- Shows whether a diffusion pump holds between 200 and 300 ml of oil. The user unscrews the filler plug and reads the wetted length.
- It is fixed to the inner end of that stainless M12 plug, which is the datum, and hangs down from it.
- With the plug tight, the oil surface lies 17.5 mm below the datum at 300 ml and 23 mm below it at 200 ml.
- The pipe around it has a 10.5 mm bore. A drain passage opens into its side, with its upper edge 30 mm below the datum, and should stay free.
- It stays in hot silicone oil under vacuum for a year at a time and is wiped with a cloth. No load beyond that.
- 300 a year.

Two levels have to stay readable after a year in hot oil, so they are cut, not painted: grooves 0.7 mm wide and 0.5 mm deep, centred 17.5 and 23 mm from the plug's end. Paint could come off into the oil.

The stick is 5 mm 304L bar, sawn and turned, and is welded to the plug. It leaves 2.75 mm all round in the 10.5 mm bore, so it goes in without scraping oil off the pipe, which would blur the reading.

At 28 mm long it reaches 5 mm below the lower mark. A low level therefore still wets the tip and can be told from an empty pipe. It also ends 2 mm above the drain passage.

The part in OpenSCAD (millimetres):

```openscad
// Dipstick, drawn upside down: z = 0 is the plug's inner end, and z points down into the pipe.

$fn = 96;

DIPSTICK_D = 5;
DIPSTICK_L = 28;
DIPSTICK_MARKS = [17.5, 23];  // marks at 300 and 200 ml
MARK_D = 4;
MARK_W = 0.7;
eps = 0.01;

module tube(d, wall, length) {
    difference() {
        cylinder(d = d, h = length);
        translate([0, 0, -eps])
            cylinder(d = d - 2 * wall, h = length + 2 * eps);
    }
}

difference() {
    cylinder(d = DIPSTICK_D, h = DIPSTICK_L);
    for (z = DIPSTICK_MARKS)
        translate([0, 0, z - MARK_W / 2])
            tube(DIPSTICK_D + 2 * eps, (DIPSTICK_D - MARK_D) / 2 + eps, MARK_W);
}
```
